300 a year are needed of the joint between one leg of a folding handle and its pivot on a hand truck.

Datums: the pivot axis, and the outer face of the fixed pivot housing.

- A fixed trunnion stands 9.5 mm out of that face, 24.9 mm thick. It has a groove 22 mm in diameter and 3.3 mm wide, centred 5.5 mm out.
- A sliding bolt with 24 external splines (module 0.7, 20 degrees, 18.2 mm over the tips) reaches from the trunnion to 20 mm out when locked, and 31 mm when released. It must always turn with this part.
- The bolt's knob begins 30 mm out.
- Handle leg: tube, 20 mm outside, square to the pivot, its axis 13.5 mm out. It ends 22 mm from the pivot axis and has a 5 mm cross hole at 42 mm, square to both axes.
- Load: 300 N at the grip, 380 mm from the pivot, plus sideways pushes that must not reach the bolt.

Sideways pushes should end in the trunnion, so a 25 mm bore, 9.5 mm deep, turns on it. Two 3 mm spring pins cross the hub 12.55 mm from the axis, run in the trunnion's groove and keep the hub on. Past that bore, splines broached right through the hub hold the bolt in both positions.

The outside is a 38 mm ball with two flats 26 mm apart, running into a 25 mm socket. It starts 0.5 mm off the housing and ends 26.5 mm out, clear of the knob.

The leg enters a 20.1 mm bore for 38 mm, nearly twice its diameter, and a 5 mm pin fixes it. At the leg's end the socket wall alone carries 300 × 358 = 107 N m, which gives 120 MPa. 7075-T6 keeps a margin of four against yield there, where 6061 would keep little over two.

Ball and socket are turned in one piece; the flats are milled.

CAD program (CadQuery, mm):

```python
"""Lock hub. The origin is on the pivot axis, 13.5 out from the housing's face; +y points to the housing, and +z along the leg."""

import math
import cadquery as cq

SIDES = (-1, 1)
LEAD_IN = 0.5
TUBE_SEAT = 20.1
BALL_D, BALL_WIDE, SOCKET_D, SOCKET_LONG, HUB_GAP = 38, 26, 25, 60, 0.5
SOCKET_FLOOR = 22
SOCKET_PIN = 42
PIN_D = 5
SPLINE_M = 0.7
SPLINE_N = 24
SPLINE_PLAY = 0.03
SPLINE_MAJOR = 18.5
SPLINE_MINOR = 15.5
TRUNNION_D = 24.9
TRUNNION_LONG = 9.5
TRUNNION_PLAY = 0.1
HUB_KEEPER = (3, 1.8, 20)
GROOVE_D = 22
GROOVE_OUT = 5.5


def cos(degrees):
    return math.cos(math.radians(degrees))


def toothed(plane, module, teeth, tip, root, play):
    """The outline of involute teeth, one of them on +x; play thins each tooth."""
    pitch = module * teeth / 2
    base = pitch * cos(20)
    low = max(base, root / 2)

    def spot(r, side, turn):
        lean = math.acos(min(base / r, 1))
        half = (math.pi * module - 2 * play) / (4 * pitch) + math.tan(math.radians(20)) - math.radians(20) - math.tan(lean) + lean
        angle = math.radians(turn) + side * half
        return r * math.cos(angle), r * math.sin(angle)

    middle = (low + tip / 2) / 2
    step = 360 / teeth
    outline = cq.Workplane(plane).moveTo(*spot(root / 2, -1, 0))
    for k in range(teeth):
        turn = k * step
        outline = (
            outline.lineTo(*spot(low, -1, turn))
            .threePointArc(spot(middle, -1, turn), spot(tip / 2, -1, turn))
            .threePointArc(spot(tip / 2, 0, turn), spot(tip / 2, 1, turn))
            .threePointArc(spot(middle, 1, turn), spot(low, 1, turn))
            .lineTo(*spot(root / 2, 1, turn))
            .threePointArc(spot(root / 2, 0, turn + step / 2), spot(root / 2, -1, turn + step))
        )
    return outline.close()


NECK_Z = math.sqrt(BALL_D ** 2 - SOCKET_D ** 2) / 2
KEEPER_R = (GROOVE_D + HUB_KEEPER[0] + TRUNNION_PLAY) / 2
KEEPER_HOLES = [(BALL_WIDE / 2 + HUB_GAP - GROOVE_OUT, k * KEEPER_R) for k in SIDES]

inner = cq.Plane(origin=(0, BALL_WIDE / 2, 0), xDir=(0, 0, 1), normal=(0, -1, 0))

# ball and socket
part = (
    cq.Workplane("XZ")
    .moveTo(0, -BALL_D / 2)
    .threePointArc((BALL_D / 2, 0), (SOCKET_D / 2, NECK_Z))
    .lineTo(SOCKET_D / 2, SOCKET_LONG - LEAD_IN)
    .lineTo(SOCKET_D / 2 - 0.5, SOCKET_LONG)
    .lineTo(TUBE_SEAT / 2 + 0.5, SOCKET_LONG)
    .lineTo(TUBE_SEAT / 2, SOCKET_LONG - LEAD_IN)
    .lineTo(TUBE_SEAT / 2, SOCKET_FLOOR)
    .lineTo(0, SOCKET_FLOOR)
    .close()
    .revolve(360, (0, 0, 0), (0, 1, 0))
    .intersect(cq.Workplane("XY").box(2 * BALL_D, BALL_WIDE, 3 * SOCKET_LONG))
)

# bore on the trunnion, and the spline through the rest
part = part.cut(cq.Workplane(inner).circle((TRUNNION_D + TRUNNION_PLAY) / 2).extrude(TRUNNION_LONG))
part = part.cut(toothed(inner, SPLINE_M, SPLINE_N, SPLINE_MAJOR, SPLINE_MINOR, -SPLINE_PLAY).extrude(BALL_WIDE))

# cross holes for the socket's pin and the keeper
part = part.cut(cq.Workplane("YZ").center(0, SOCKET_PIN).circle(PIN_D / 2).extrude(SOCKET_D, both=True))
part = part.cut(cq.Workplane("YZ").pushPoints(KEEPER_HOLES).circle(HUB_KEEPER[0] / 2).extrude(BALL_D / 2, both=True))

result = part
```
